The coil of a small transformer is wound and needs its last layer of insulation before the ferrite core is pushed over it.

- Coil beneath: 16.5 mm wide and 17.9 mm high, with 4.3 mm corner radii. It lies between two fixed cheeks 15.6 mm apart and 17.2 mm wide.
- Core: its outer legs have inner faces 18 mm apart, centred on the coil. Nothing may stand above the cheeks' rims.
- The winding just below belongs to the primary. It must withstand 500 V to the core, also when one thickness of the insulation has a flaw.
- Two 1.4 mm sleeved leads lie flush in the coil's underside, within 2 mm of one cheek. They must be held down there.
- The coil is impregnated with varnish afterwards.
- 1,000 transformers a year, one piece in each.

A ready-made sleeve with a 16.5 mm bore could not pass over the 17.2 mm cheeks, so this layer has to be wound in place. I use polyester tape, three turns of 0.05 mm. If one turn has a flaw, two still insulate, and the varnish bonds them to the coil.

The three turns add 0.15 mm on every side and bring the coil to 16.8 x 18.2 mm. Across the width that stays 0.2 mm below the cheeks' rims and 0.6 mm clear of each core leg, so the core does not scrape the tape as it goes on.

The tape is 15.6 mm wide, the full distance from cheek to cheek. A strip only as wide as the winding would miss the last 2 mm, where the two sleeved leads lie. At full width it bears on them and holds them in the coil's underside.

The model, in FreeCAD:

```python
"""Outer tape."""

import FreeCAD as App
import Part
from FreeCAD import Vector

tube = 9.7
tube_r = 0.9
bobbin_len = 17.6
bobbin_t = 1
cheek_gap = bobbin_len - 2 * bobbin_t
builds = (0.9, 0.15, 1.3, 0.15, 0.9, 0.15)  # half the primary, tape, secondary, tape, half the primary, tape
pin_builds = (1.5, 0.15) * 3  # on the pin side, outside the core, the coil swells over its leads; drawn so from cheek to cheek
n = 5
length = cheek_gap


def rounded_block(count):
    build, pin_build = sum(builds[:count]), sum(pin_builds[:count])
    block = Part.makeBox(length, tube + 2 * build, tube + build + pin_build,
                         Vector(-length / 2, -tube / 2 - build, -tube / 2 - pin_build))
    edges = [e for e in block.Edges if abs(e.CenterOfMass.x) < 0.01]
    return block.makeFillet(tube_r + build, edges)


layer = rounded_block(n + 1).cut(rounded_block(n))

result = layer
Part.show(result)
```
